A closed luer valve needs a soft front seal that shuts its outlet when the hub comes off. It rides on the end of a sliding polypropylene stem.

Heights are from the outlet's end, valve shut:

- Stem: shoulder 1.9 mm across at 2.0 mm, with a nose 0.7 mm across that reaches forward to 1.0 mm.
- Seat: a cone in polycarbonate, 1.2 mm across at 0.4 mm and 2.1 mm across at 1.1 mm. The outlet in front of it is 1.2 mm across.
- The stem stops at a fixed position. Up to 5 N is available to press the seal home.
- Liquid flows round the seal when it is open, so it may not be wider than the stem.
- The outlet should hold little liquid and be easy to wipe with 70% alcohol.
- It must not come off the stem, and no adhesive is allowed.

5,000,000 are needed a year.

At this size a separate plug would be hard to fit and to hold, so I mould the seal straight onto the stem. A TPE of 50 Shore A bonds to polypropylene and is soft enough to close with little force. It wraps the 0.7 mm nose with 0.6 mm of rubber and covers the shoulder behind it, which gives about 5 mm² of bond.

The sealing face is a cone with the same slope as the seat, drawn 0.25 mm further forward. That is the press when the stem reaches its stop, and I estimate it takes 2.2 N of the 5 N.

The cone's front end fills the 1.2 mm outlet, and a 1.0 mm nub on it stands 0.2 mm proud, where a wipe can reach it. Its edge is rounded by 0.15 mm.

Nub and cone come from one cavity, so no parting line crosses the sealing face. The body stays at 1.9 mm, flush with the stem.

The part in build123d (millimetres):

```python
"""Tip seal."""

from build123d import *

OUTLET_D = 1.2
SEAT_D, SEAT_Z, SEAT_TOP = 2.1, 0.4, 1.1
NOSE_D, NOSE_Z, STEM_Z, STEM_D = 0.7, 1.0, 2.0, 1.9
NUB_D, NUB_H = 1.0, 0.2
SEAT_PRESS = 0.25  # takes 2.2 N


def corners(sketch, *points):
    """The corners of a sketch that lie at these points."""
    return [sketch.vertices().sort_by_distance(point)[0] for point in points]


slope = (SEAT_TOP - SEAT_Z) / (SEAT_D - OUTLET_D)
cone = [(d / 2, SEAT_Z - SEAT_PRESS + slope * (d - OUTLET_D)) for d in (NUB_D, STEM_D)]  # pressed into the seat
with BuildPart() as seal:
    with BuildSketch(Plane.XZ) as section:
        with BuildLine():
            Polyline((0, -NUB_H), (NUB_D / 2, -NUB_H), *cone, (STEM_D / 2, STEM_Z),
                     (NOSE_D / 2, STEM_Z), (NOSE_D / 2, NOSE_Z), (0, NOSE_Z), close=True)
        make_face()
        fillet(corners(section, (NUB_D / 2, -NUB_H)), 0.15)
    revolve(axis=Axis.Z)

result = seal.part
```
